One shaft carries the motor's rotor and the grinding wheel. Measure back from the large end of the wheel taper, in mm.

- Wheel holder: taper 1:4, 25.4 at the datum; tip 44.45 ahead; 1/2-13 UNC right-hand on the last 12.7, nut tightened to 30 N·m.
- Clamp rings: M28 × 1.5 at 1 to 9 and 469 to 477, with 30 bore pilots inboard.
- Seal sleeves, 30 bore: 18.5 to 29 and 449 to 459.5.
- Bearings, 30 bore: 29 to 42, 67 to 80 and 423 to 449, clamped inward; a loose spacer ring fills 42 to 67.
- Rotor, 36 H6 bore, shrunk on: 303 to 393.
- Fixed tube round the front: bore 50.

Wheel load, 14 ahead: 200 N sideways, 100 N rearward. Torque is 2.1 N·m running, 12 starting. Taper runout: 0.005 at most. Users must hold it still from its rear end. 200 a year.

Runout of 0.005 mm calls for one piece, with taper and seats ground between the same centres. So there is a centre hole at each end. It is turned from 42CrMo4, and the taper is induction hardened against wear.

The body is 42 mm, which clears the tube by 4 mm. Apart from reliefs and eased lengths, diameters fall from there toward both ends: the rotor goes on from the rear against the 42 mm shoulder, and the bearings go on from their own ends.

Bearing seats are 30.000 to 30.006 mm. Beside them the shaft is eased to 29.985 mm, so bearings are tight only on the seats. The rotor seat is at least 36.035 mm, for the shrink fit.

At the nose thread the nut's pull, 30/(0.2 × 0.0127) = 12 kN, on a 10.2 mm root gives about 150 MPa, modest for this steel. Two 5 mm holes in the tail take a pin wrench.

CAD program (CadQuery, mm):

```python
"""Shaft about Z, +Z rearward. The brief's datum, the large end of the wheel taper, is at z = -205."""

from math import cos, radians, tan
import cadquery as cq

INCH = 25.4
EDGE = 0.5  # broken edges
POINT = tan(radians(20)) / 2  # length of a 140 degree drill point, in diameters
TIGHT = 0.003
ROTOR_SHRINK = 0.035
EASE = 0.015  # the shaft is so much under size where bearings, seal sleeves and the clamp rings' pilots slip over it
NOSE_THREAD = (INCH / 2, INCH / 13, 10.8)  # 1/2-13 UNC
SHROUD_THREAD = (28, 1.5, 26.5)
BORE = 30
WIDTH = 13
SPACER_L = 25
ABUTMENT_D = 36
RELIEF_W, RELIEF_DEPTH = 2, 0.3  # grinding reliefs
BARREL_L = 206
COVER_T = 6
FLANGE_T = 38
TUBE_L = 182
CAP_T, SHROUD_T, GAP = 12, 9.5, 0.5
CAP_SPIGOT = 6
PIN_D = 5
PIN_DEPTH = 5
THREAD_L = 8
TAPER_D, TAPER, TAPER_LAND = INCH, 3 / 12, 1  # 3 in per foot, plain: it drives the wheel holder by friction
NOSE_L, NOSE_THREAD_L, RUN_OUT = 1.75 * INCH, INCH / 2, 3
BODY_D = 42  # shaft
CENTRE_D, CENTRE_MOUTH, CENTRE_DEPTH = 2.5, 5.3, 5  # DIN 332 A
TAIL_CIRCLE = 18  # a pin wrench in the tail holds the shaft against the nuts
STACK_L = 90
STACK_Y = 98
ROTOR_BORE = 36
TAPER_L = NOSE_L - NOSE_THREAD_L - RUN_OUT
CAP_Y = -TUBE_L - CAP_T
FACE_Y = CAP_Y - GAP - SHROUD_T
GAUGE_Y = FACE_Y - TAPER_LAND
NUT_Y = GAUGE_Y - TAPER_L
TIP_Y = GAUGE_Y - NOSE_L
FRONT_Y = -TUBE_L + CAP_SPIGOT
SHOULDER_Y = FRONT_Y + 2 * WIDTH + SPACER_L
BACK_Y = FLANGE_T + BARREL_L + COVER_T
REAR_Y = BACK_Y - CAP_SPIGOT - 2 * WIDTH
END_Y = BACK_Y + CAP_T + GAP + SHROUD_T


def corner(d, z, way, size=EDGE):
    """Chamfer of an outside diameter that begins (way 1) or ends (way -1) at z."""
    return [(d - 2 * size, z), (d, z + way * size)][::way]


def turned(outside):
    return cq.Workplane("XZ").polyline([(d / 2, z) for d, z in outside]).close().revolve(360, (0, 0, 0), (0, 1, 0))


SHAFT_THREADS = [(*NOSE_THREAD[:2], TIP_Y, NUT_Y - RUN_OUT), (*SHROUD_THREAD[:2], FACE_Y, FACE_Y + THREAD_L),
                 (*SHROUD_THREAD[:2], END_Y - THREAD_L, END_Y)]
SHAFT_SEATS = [(BORE + TIGHT, FACE_Y + THREAD_L + RUN_OUT, SHOULDER_Y), (ROTOR_BORE + ROTOR_SHRINK, STACK_Y, STACK_Y + STACK_L),
               (BORE + TIGHT, REAR_Y, END_Y - THREAD_L - RUN_OUT)]
CENTRE = [(CENTRE_MOUTH, 0), (CENTRE_D, (CENTRE_MOUTH - CENTRE_D) * cos(radians(30))),
          (CENTRE_D, CENTRE_DEPTH), (0, CENTRE_DEPTH + POINT * CENTRE_D)]
CENTRES = [[(d, end + way * z) for d, z in CENTRE] for end, way in ((TIP_Y, 1), (END_Y, -1))]
SHAFT_TAPER = [(TAPER_D - TAPER * TAPER_L, NUT_Y), (TAPER_D, GAUGE_Y)]


def shaft_profile():
    """From tip to tail."""
    def thread(d, pitch, start, end, way=1):
        tip, root = (start, end)[::way]
        core = d - 1.3 * pitch
        return [(core, tip), (d, tip + way * (d - core) / 2), (d, root), (core, root), (core, root + way * RUN_OUT)][::way]

    def seat(d, start, end, rim, way, *steps):
        """From its free end to its shoulder; at each step an eased length meets a tight one."""
        free, shoulder = (start, end)[::way]
        neck = shoulder - way * RELIEF_W
        sizes = [BORE - EASE, d] * len(steps) or [d]
        lands = [(size, z) for size, *span in zip(sizes, [free + way * EDGE, *steps], [*steps, neck]) for z in span]
        return [(d - RELIEF_DEPTH, free), *lands, (d - 2 * RELIEF_DEPTH, neck), (d - 2 * RELIEF_DEPTH, shoulder),
                *corner(rim, shoulder, way, 0.3)[::way]][::way]

    return [*thread(*SHAFT_THREADS[0]), *SHAFT_TAPER, (TAPER_D - 1, GAUGE_Y), (TAPER_D - 1, FACE_Y),
            *thread(*SHAFT_THREADS[1]), *seat(*SHAFT_SEATS[0], ABUTMENT_D, 1, FRONT_Y, FRONT_Y + WIDTH, SHOULDER_Y - WIDTH),
            (ABUTMENT_D, SHOULDER_Y + 2), (BODY_D, SHOULDER_Y + 5), *seat(*SHAFT_SEATS[1], BODY_D, -1), (ROTOR_BORE - EDGE, STACK_Y + STACK_L + 1),
            *seat(*SHAFT_SEATS[2], ROTOR_BORE - EDGE, -1, REAR_Y + 2 * WIDTH), *thread(*SHAFT_THREADS[2], -1)]


shaft = turned([*CENTRES[0][::-1], *shaft_profile(), *CENTRES[1]])
pin_hole = turned([(0, END_Y), (PIN_D, END_Y), (PIN_D, END_Y - PIN_DEPTH), (0, END_Y - PIN_DEPTH - POINT * PIN_D)])
for x in (TAIL_CIRCLE / 2, -TAIL_CIRCLE / 2):
    shaft = shaft.cut(pin_hole.translate((x, 0, 0)))

result = shaft
```
